Six hoses, 20 mm over their wrap, leave a valve on the side of a slewing turret and loop back to a boom. They need a fixed point beyond the rear edge of the steel plate that carries the valve.

Three bought twin clamps hold them, each 67 mm long, 30 wide and 37 high, with one M8 screw through the middle. Take the plate's outer face, rear edge and lower edge as datum. The clamps' seats lie 57.5 mm out from the face, on a line 72 mm behind the rear edge, at heights of -27, 45 and 117 mm. Each clamp's length runs upward but leans 10°, so that the hoses leave rising to the rear.

The boom tugs at the hoses whenever it moves: allow 600 N in all, square to the plate's face. It's an outdoor machine, and 30 are built a year.

An angle from one strip does it: one leg stands out from the valve plate, the other runs rearward and carries the clamps. It is 7.9 mm S355, bent once with a 20 mm inside radius.

The strip is 216 mm high. Three leaning clamps at 72 mm pitch take up 215 mm, so each sits fully on the plate. The rearward leg ends about 3 mm past the clamps' corners.

The bracket hangs below the valve plate, so only about 153 mm of its foot can be welded. A 600 N pull acts about 86 mm to the side of that foot and bends it with 52 N m. Over 153 × 7.9² / 6 mm³ that is 32 MPa.

Three M8 holes are tapped through the leg, which gives six threads each and lets the clamps go on from outside. The lean comes from how each clamp is turned on its screw, so the holes stay in a plain column.

The part in FreeCAD (millimetres):

```python
"""Hose bracket. x runs forward and y outward from the turret's slewing axis, and z up from the middle clamp.
The valve plate's outer face lies at y = 209.53, its rear edge at x = -140 and its lower edge at z = -45."""

import math
import FreeCAD as App
import Part
from FreeCAD import Vector

T8 = 7.94
T10 = 9.53
M8 = 8
VALVE_PLATE_Y = 200
VALVE_BODY = (176, 160, 65)
HOSE_CLAMP = (67, 30, 37)
HOSE_CLAMPS_AT, HOSE_CLAMP_PITCH = (-212, 830), 72  # the middle one of three
HOSE_BRACKET_X, HOSE_BRACKET_HEIGHT, HOSE_BRACKET_BEND = (-122, -236), 216, 20
BANJO_WIDTH = 22

HOSE_BRACKET_Y = VALVE_PLATE_Y + T10 + VALVE_BODY[2] + (BANJO_WIDTH - HOSE_CLAMP[2]) / 2
HOSE_BRACKET_ENDS = (HOSE_BRACKET_X[0], VALVE_PLATE_Y + T10), (HOSE_BRACKET_X[1], HOSE_BRACKET_Y)
HOSE_CLAMP_SEATS = [Vector(HOSE_CLAMPS_AT[0], HOSE_BRACKET_Y, k * HOSE_CLAMP_PITCH) for k in (1, 0, -1)]


def bent_strip(ends, thickness, width, bend):
    """A strip that runs along y from its first end, then along -x to its second, with one bend of the given inner radius."""
    (x0, y0), (x1, y1) = ends
    z = -width / 2
    outer = bend + thickness
    cx, cy = x0 - outer, y1 - outer

    def on_bend(radius, angle):
        a = math.radians(angle)
        return Vector(cx + radius * math.cos(a), cy + radius * math.sin(a), z)

    a, b = Vector(x0, y0, z), Vector(x0, cy, z)
    c, d = Vector(cx, y1, z), Vector(x1, y1, z)
    e, f = Vector(x1, y1 - thickness, z), Vector(cx, y1 - thickness, z)
    g, h = Vector(x0 - thickness, cy, z), Vector(x0 - thickness, y0, z)
    section = Part.Wire([
        Part.LineSegment(a, b).toShape(),
        Part.Arc(b, on_bend(outer, 45), c).toShape(),
        Part.LineSegment(c, d).toShape(),
        Part.LineSegment(d, e).toShape(),
        Part.LineSegment(e, f).toShape(),
        Part.Arc(f, on_bend(bend, 45), g).toShape(),
        Part.LineSegment(g, h).toShape(),
        Part.LineSegment(h, a).toShape(),
    ])
    return Part.Face(section).extrude(Vector(0, 0, width))


bracket = bent_strip(HOSE_BRACKET_ENDS, T8, HOSE_BRACKET_HEIGHT, HOSE_BRACKET_BEND)
for seat in HOSE_CLAMP_SEATS:
    bracket = bracket.cut(Part.makeCylinder(M8 / 2, T8, seat - Vector(0, T8, 0), Vector(0, 1, 0)))

result = bracket
Part.show(result)
```
